- Hangs one end of a hobby servo under the base plate of a small robot. Each servo has two of these, one at each end, and two servos make 48 mounts a year.
- Datum: underside of the base plate, and the plane where the servo's ear seats.
- The ear is 2.5 mm thick and 19 mm wide, with two 4.4 mm holes, 7.8 and 17.8 mm below the base. Its M3 x 8 screws come from the wheel's side.
- The base is 3.2 mm thick and has one 3.4 mm hole, 5.5 mm inboard of the ear's seat and in line with the ear holes. An M3 x 8 screw comes down through it.
- The servo's case begins 4.55 mm to one side of that line.
- Keep at least 8 mm above the floor, which is 33.3 mm below the base.
- Load: the servo stalls at 0.35 N m, and its ear holes are 49.5 mm apart, so 7.1 N up or down.

A stall puts only 7.1 N on the mount, so the screw threads decide its size. I mill it from 6061-T6 aluminium, which takes M3 threads directly, and anodise it black.

The block is 7.5 mm wide, which leaves 0.8 mm to the servo's case and 2.25 mm of metal on either side of a thread. It is 22.8 mm high, so that it backs the whole ear and ends 10.5 mm above the floor.

The ear holes are drilled through the 11 mm depth and tapped 7 mm deep; the screws use 5.5 mm. The hole from above crosses the upper one. Its thread is 5.6 mm deep and its screw reaches 4.8 mm, which leaves 1.5 mm between the two screws.

One screw into the base is enough, because the servo ties both of its mounts together and neither can turn.

CAD program (CadQuery, mm):

```python
"""Servo mount. The top lies on z = 0 and the ear's seat on y = 0."""

import math
import cadquery as cq

PITCH = {2: 0.4, 2.5: 0.45, 3: 0.5, 4: 0.7}
LEAD_IN = 0.3
BASE_Z = 33.3
WHEEL_D = 41
AXLE_Z = WHEEL_D / 2
EAR_ROW = 10
MOUNT_W, MOUNT_L, MOUNT_H = 7.5, 11, 22.8
MOUNT_SCREW_Y, MOUNT_THREAD, MOUNT_DRILL, EAR_THREAD = 5.5, 5.6, 8, 7  # depths


def tapped(size, thread, drilled):
    """A tapped hole, down from the origin, with the drill's cone."""
    core = (size - PITCH[size]) / 2
    tip = core / math.tan(math.radians(59))
    return (
        cq.Workplane("XZ")
        .polyline([
            (0, 0),
            (size / 2 + LEAD_IN, 0),
            (size / 2, -LEAD_IN),
            (size / 2, -thread),
            (core, -thread),
            (core, -drilled),
            (0, -drilled - tip),
        ])
        .close()
        .revolve(360, (0, 0), (0, 1))
    )


MOUNT_HOLES = [AXLE_Z - BASE_Z + z for z in (-EAR_ROW / 2, EAR_ROW / 2)]

mount = cq.Workplane("XY", origin=(0, 0, -MOUNT_H)).box(
    MOUNT_W, MOUNT_L, MOUNT_H, centered=(True, False, False)
)
ear_hole = tapped(3, EAR_THREAD, MOUNT_L).rotate((0, 0, 0), (1, 0, 0), 90)
for z in MOUNT_HOLES:
    mount = mount.cut(ear_hole.translate((0, 0, z)))
mount = mount.cut(tapped(3, MOUNT_THREAD, MOUNT_DRILL).translate((0, MOUNT_SCREW_Y, 0)))

result = mount
```
